- Encloses the drives on a robot's outer arm, and comes off for service while the cables stay connected.
- Datum: elbow axis; tool shaft at x = 275; heights above the table.
- It stands on a frame's flat lip at 303, round an upright band 13 high: radius 68.1 about the elbow, 59.1 about the shaft, joined by tangent arcs.
- Fixings: M4 threads in the frame at height 311, 158° and 202° about the elbow; an M4 nut facing up at (226, 0), height 454.
- Motors inside: 60 square at (0, 0) up to 418; 60 square at (77, 24) up to 489; 40 square at (105, −34) up to 437.
- A fixed cable hood, up to 76 wide, stands through the top from x = −6 to 216. The cover must lift off over it.
- The shaft carries a collar 40 across that travels between 419 and 639.
- 600 a year; dry indoor air; knocks by hand.

A closed, curved shell at 600 a year justifies one injection mould, provided the mould stays simple. I choose PC-ABS for knocks and a 3 mm wall. The walls open downward: the skirt leans 2.5° and the flanks above it 1.2°, so the tool parts at the rim without slides. The three screw holes, which lie across or along the draw, are drilled afterwards.

The roof falls from about 529 over the elbow toward the shaft, and clears the tallest motor, which ends at 489. The shaft gets a tower of its own, 56 across at the top. Its 43 mm mouth lets the collar through with 1.5 mm all round.

The opening for the hood leaves 0.6 mm, so the cover slides up over it with the cables in place. Inside the rim, a pad thickens the wall behind the two rear screws and rests on the frame. The gate sits in a pocket 0.8 deep, so its stub can't hold the rim off the lip. A wave-shaped step of 3 mm runs along each side.

The part in CadQuery (millimetres):

```python
"""Cover."""

import math
import cadquery as cq

OUTER_LENGTH = 275
CLEAR = {3: 3.4, 4: 4.5, 5: 5.5, 6: 6.6, 8: 9}
RIM, REAR_R, FRONT_R, WALL = 303, 72, 63, 3
SKIRT_DRAFT, FLANK_DRAFT, WAVE_STEP, WAVE_RAMP, WAVE_FADE, SHOULDER = 2.5, 1.2, 3, 4, (305, 330), 10
CROWN = [(-75, 526), (-15, 529), (44, 525), (95, 513), (143, 498), (190, 479), (235, 457), (280, 433), (305, 412), (340, 379)]  # x, height
WAVE = [(-75, 379), (-13, 383), (35, 387), (86, 392), (135, 395), (181, 395), (204, 393), (225, 388), (246, 380), (267, 371), (288, 365), (305, 363), (340, 363)]
TOWER_TOP, TOWER_R, TOWER_DRAFT, TOWER_MOUTH, TOWER_BLEND = 561, 28, 2.8, 43, 6
RIM_SCREW_Z, RIM_SCREW_ANGLES, RIM_PAD_IN, RIM_PAD_SPAN = 311, (158, 202), 3.75, 60
TOP_SCREW_X, TOP_SCREW_Z, TOP_WELL_D, WELL_DRAFT = 226, 457, 9.5, 2  # sunk behind the tower
GATE_X, GATE_POCKET_W, GATE_POCKET_H = 92, 8, 0.8  # the gate's vestige lies in a pocket of the rim, clear of the frame's lip
GLAND_X = 31
HOOD_R = 34
HOOD_END = 212
HOOD_TOP = 535
HOOD_DRAFT = 1
HOOD_CORNER = 7
PAD_DRAFT = 0.6
PLINTH_OUT = 2.5
HOOD_GAP = 0.6
RAIL = 380


def tan(degrees):
    return math.tan(math.radians(degrees))


def polar(r, degrees, at=(0, 0)):
    return at[0] + r * math.cos(math.radians(degrees)), at[1] + r * math.sin(math.radians(degrees))


QUILL_AT = (OUTER_LENGTH, 0)


def spun(profile, angle=360):
    """A solid of revolution from (radius, height) corners."""
    return cq.Workplane("XZ").polyline(profile).close().revolve(angle, (0, 0, 0), (0, 1, 0))


def curve(table, x):
    """The height at x of a smooth curve through the table."""
    k = max(0, min(len(table) - 2, sum(x > row[0] for row in table) - 1))
    near = [(table[max(i - 1, 0)], table[min(i + 1, len(table) - 1)]) for i in (k, k + 1)]
    p, q = [(b[1] - a[1]) / (b[0] - a[0]) for a, b in near]
    (x0, a), (x1, b) = table[k], table[k + 1]
    t, h = (x - x0) / (x1 - x0), x1 - x0
    return (1 + 2 * t) * (1 - t) ** 2 * a + t * (1 - t) ** 2 * h * p + t * t * (3 - 2 * t) * b + t * t * (t - 1) * h * q


SIDE_R = (OUTER_LENGTH**2 + REAR_R**2 - FRONT_R**2) / (2 * (REAR_R - FRONT_R))  # each side is one arc that touches both round ends
SIDE_ANGLE = math.degrees(math.acos(OUTER_LENGTH / (SIDE_R - FRONT_R)))


def stations():
    """Places along one half of the rim from tail to nose, each with the outward direction there."""
    rear = [(polar(REAR_R, a), a) for a in range(180, 90, -15)]
    side = [(polar(SIDE_R, a, (0, REAR_R - SIDE_R)), a) for a in (90 + (SIDE_ANGLE - 90) * k / 15 for k in range(15))]
    front = [(polar(FRONT_R, a, QUILL_AT), a) for a in (SIDE_ANGLE * k / 7 for k in range(7, -1, -1))]
    return [(cq.Vector(*p, 0), cq.Vector(*polar(1, a), 0)) for p, a in rear + side + front]


def crown(x, wall):
    return curve(CROWN, x) - wall * math.hypot(1, curve(CROWN, x + 0.5) - curve(CROWN, x - 0.5))


def flank(place, out, wall):
    """The shell's section at one station: rim, foot and top of the wave, then five points round the shoulder."""
    at = lambda inset, z: place - out * (inset + wall) + cq.Vector(0, 0, z)
    fade = min(max((WAVE_FADE[1] - place.x) / (WAVE_FADE[1] - WAVE_FADE[0]), 0), 1)
    low = curve(WAVE, place.x) - WAVE_RAMP / 2 - wall / 3
    skirt = (low - RIM) * tan(SKIRT_DRAFT)
    step = skirt + WAVE_RAMP * tan(SKIRT_DRAFT) + WAVE_STEP * fade * fade * (3 - 2 * fade)
    side = lambda z: at(step + (z - low - WAVE_RAMP) * tan(FLANK_DRAFT), z)
    corner = side(low)
    for _ in range(5):
        corner = side(crown(corner.x, wall))
    reach = SHOULDER - 0.7 * wall
    start, end = side(corner.z - reach), corner - out * reach
    end = cq.Vector(end.x, end.y, crown(end.x, wall))
    shoulder = [start * (1 - t) ** 2 + corner * (2 * t * (1 - t)) + end * (t * t) for t in (0, 0.25, 0.5, 0.75, 1)]
    return [at(0, RIM), at(skirt, low), side(low + WAVE_RAMP), *shoulder]


def cover_body(wall):
    """The cover's solid form without its tower, or with wall, the room in it."""
    rim = stations()
    runs = [0]
    for (a, _), (b, _) in zip(rim, rim[1:]):
        runs.append(runs[-1] + (b - a).Length)
    runs = [run / runs[-1] for run in runs]
    faces, levels = [], list(zip(*(flank(place, out, wall) for place, out in rim)))
    halves = []
    for side in (1, -1):
        lines = []
        for level in levels:
            points = [cq.Vector(p.x, side * p.y, p.z) for p in level]
            ways = [cq.Vector(0, side * level[1].y / runs[1], 0), cq.Vector(0, -side * level[-2].y / (runs[-1] - runs[-2]), 0)]
            lines.append(cq.Edge.makeSpline(points, ways, parameters=runs, scale=False))
        faces += [cq.Face.makeRuledSurface(a, b) for a, b in zip(lines[:3], lines[1:4])]
        faces += cq.Solid.makeLoft([cq.Wire.assembleEdges([line]) for line in lines[3:]]).Faces()
        halves.append(lines)
    faces += [
        cq.Face.makeRuledSurface(halves[0][-1], halves[1][-1]),
        cq.Face.makeFromWires(cq.Wire.assembleEdges([halves[0][0], halves[1][0]])),
    ]
    return cq.Solid.makeSolid(cq.Shell.makeShell(faces)).fix()


def hood_prism(inset):
    """The hood's outline, drawn down with draft from above its top."""
    sections = []
    for z in (HOOD_TOP - 100, HOOD_TOP + 10):
        r = HOOD_R - inset + (HOOD_TOP - z) * tan(HOOD_DRAFT)
        end, corner = HOOD_END + r - HOOD_R, HOOD_CORNER + r - HOOD_R
        outline = (
            cq.Workplane("XY", origin=(0, 0, z))
            .moveTo(GLAND_X, -r)
            .lineTo(end - corner, -r)
            .tangentArcPoint((end, corner - r), relative=False)
            .lineTo(end, r - corner)
            .tangentArcPoint((end - corner, r), relative=False)
            .lineTo(GLAND_X, r)
            .threePointArc((GLAND_X - r, 0), (GLAND_X, -r))
            .close()
        )
        sections.append(outline.val())
    return cq.Solid.makeLoft(sections, True)


def tower(wall, top):
    r = lambda z: TOWER_R - wall + (TOWER_TOP - z) * tan(TOWER_DRAFT)
    return spun([(0, RAIL), (r(RAIL), RAIL), (r(top), top), (0, top)]).translate((*QUILL_AT, 0))


def blended(wall, top):
    form = cq.Workplane(obj=cover_body(wall)).union(tower(wall, top))
    foot = lambda e: e.geomType() == "BSPLINE" and all(
        math.dist(e.positionAt(t).toTuple()[:2], QUILL_AT) < TOWER_R + 10 for t in (0, 0.3, 0.7)
    )
    return form.edges().filter(foot).fillet(TOWER_BLEND + wall)


TOP_SCREW = cq.Location(cq.Vector(TOP_SCREW_X, 0, TOP_SCREW_Z))


def top_well(wall):
    """The well for the top screw's head, or with wall, its boss."""
    r, high = TOP_WELL_D / 2 + wall, 15
    well = spun([(0, -wall), (r, -wall), (r + high * tan(WELL_DRAFT), high), (0, high)])
    return well.translate((TOP_SCREW_X, 0, TOP_SCREW_Z))


def cover_outside():
    return blended(0, TOWER_TOP).edges(">Z").fillet(1.5).cut(top_well(0))


def cover_room():
    r, high = REAR_R - RIM_PAD_IN, 30
    # under the rim screws
    pad = spun(
        [(r, RIM - 1), (REAR_R, RIM - 1), (REAR_R, RIM + high), (r - high * tan(PAD_DRAFT), RIM + high)],
        RIM_PAD_SPAN,
    ).rotate((0, 0, 0), (0, 0, 1), 180 - RIM_PAD_SPAN / 2)
    return blended(WALL, TOWER_TOP - WALL).cut(pad).cut(top_well(WALL))


def tower_mouth(top):
    return spun(
        [
            (0, TOWER_TOP - 10),
            (TOWER_MOUTH / 2 + 10 * tan(3), TOWER_TOP - 10),
            (TOWER_MOUTH / 2 - (top - TOWER_TOP) * tan(3), top),
            (0, top),
        ]
    ).translate((*QUILL_AT, 0))


def rim_screws():
    """Places square to the skirt, on its face."""
    r = REAR_R - (RIM_SCREW_Z - RIM) * tan(SKIRT_DRAFT)
    return [
        cq.Location(cq.Vector(0, 0, 0), cq.Vector(0, 0, 1), a)
        * cq.Location(cq.Vector(r, 0, RIM_SCREW_Z), cq.Vector(0, 1, 0), 90 - SKIRT_DRAFT)
        for a in RIM_SCREW_ANGLES
    ]


def gate_pocket(start, end):
    """The pocket's section, with flanks at 45 degrees, drawn from y = start to end."""
    half, top = GATE_POCKET_W / 2, RIM + GATE_POCKET_H
    foot = half + GATE_POCKET_H
    return (
        cq.Workplane("XZ", origin=(0, start, 0))
        .polyline([(GATE_X - foot, RIM), (GATE_X + foot, RIM), (GATE_X + half, top), (GATE_X - half, top)])
        .close()
        .extrude(start - end)
    )


cover = (
    cover_outside()
    .cut(cover_room())
    .cut(cq.Workplane(obj=hood_prism(-PLINTH_OUT - HOOD_GAP)))
    .cut(tower_mouth(TOWER_TOP + 1))
    .cut(gate_pocket(FRONT_R, REAR_R))
)
drill = cq.Solid.makeCylinder(CLEAR[4] / 2, WALL + 2, cq.Vector(0, 0, -WALL - 1))
for place in [*rim_screws(), TOP_SCREW]:
    cover = cover.cut(cq.Workplane(obj=drill.moved(place)))

result = cover
```
